The moving rod of an outdoor actuator joins a drive nut inside to a fork outside. It slides through a seal in all weathers.

Lengths are from the nut's flange:
- The nut's stub, M20x1, enters 17 mm.
- The fork's sealing ring, 20.2 to 23.9 across, bears at 291 mm; the fork's M20x1 stub enters 11 to 11.5 mm there.
- Outside, a 22 mm bush with 0.06 mm of play and a 22 mm wiper are slid on over the fork's end.
- Inside, a disc 18.6 across on a fixed screw must pass freely.

Push and pull are 2000 N, and 5 kN in a jam. Fully out, the actuator's pins are 633 mm apart. Mud, salt and pressure washing are normal. Output is 20,000 a year.

Outside and inside are nearly set by the bush and the disc, which leaves a tube of 22 × 1.5 mm. I take precision drawn stainless 304: it needs no plating that grit could scratch through, and only sawing, threading and polishing.

The bore is 19 mm, which clears the disc by 0.2 mm all round and is ready for the M20x1 threads. The weakest place is behind those threads, where 66 mm² remains: 30 MPa under load and 76 in a jam. As a strut over the full 633 mm, a tube of this section would buckle at about 24 kN, so the wall needs no more.

The threads are 19 mm deep at the nut and 14.5 mm at the fork. Both are deeper than the stubs, so flange and ring seat before a thread runs out. A 0.3 mm chamfer on the outer edges spares bush and wiper as they slide on.

The part in build123d (millimetres):

```python
"""Rod."""

from math import radians, tan
from build123d import *

OVERTRAVEL = 2
BEARING_Z = 22.5
BEARING_W = 8
CLIP_Z = BEARING_Z + 2 * BEARING_W
STOP_Z = CLIP_Z + 3.5
NUT_Z = STOP_Z + OVERTRAVEL
NUT_FLANGE = 10
ROD_D = 22
ROD_BORE = 19
ROD_THREAD = 20
ROD_THREAD_L = 19
ROD_END_Z = 345
FORK_STUB = 13
FORK_THREAD_L = FORK_STUB + 1.5
ROD_L = ROD_END_Z - NUT_Z - NUT_FLANGE
UP = (Align.CENTER, Align.CENTER, Align.MIN)
CUT = Mode.SUBTRACT


def pegs(d, z0, z1, places=((0, 0),), draft=0, mode=Mode.ADD):
    """Round bosses or holes, d across at z0, that narrow toward z1 by their draft."""
    length = abs(z1 - z0)
    with Locations(*[Location((x, y, z0), (0 if z1 > z0 else 180, 0, 0)) for x, y in places]):
        if draft:
            Cone(d / 2, d / 2 - length * tan(radians(draft)), length, align=UP, mode=mode)
        else:
            Cylinder(d / 2, length, align=UP, mode=mode)


with BuildPart() as rod:
    pegs(ROD_D, 0, ROD_L)
    chamfer(rod.edges().filter_by(GeomType.CIRCLE), 0.3)
    Hole(ROD_BORE / 2)
    pegs(ROD_THREAD, 0, ROD_THREAD_L, mode=CUT)
    pegs(ROD_THREAD, ROD_L, ROD_L - FORK_THREAD_L, mode=CUT)

result = rod.part
```
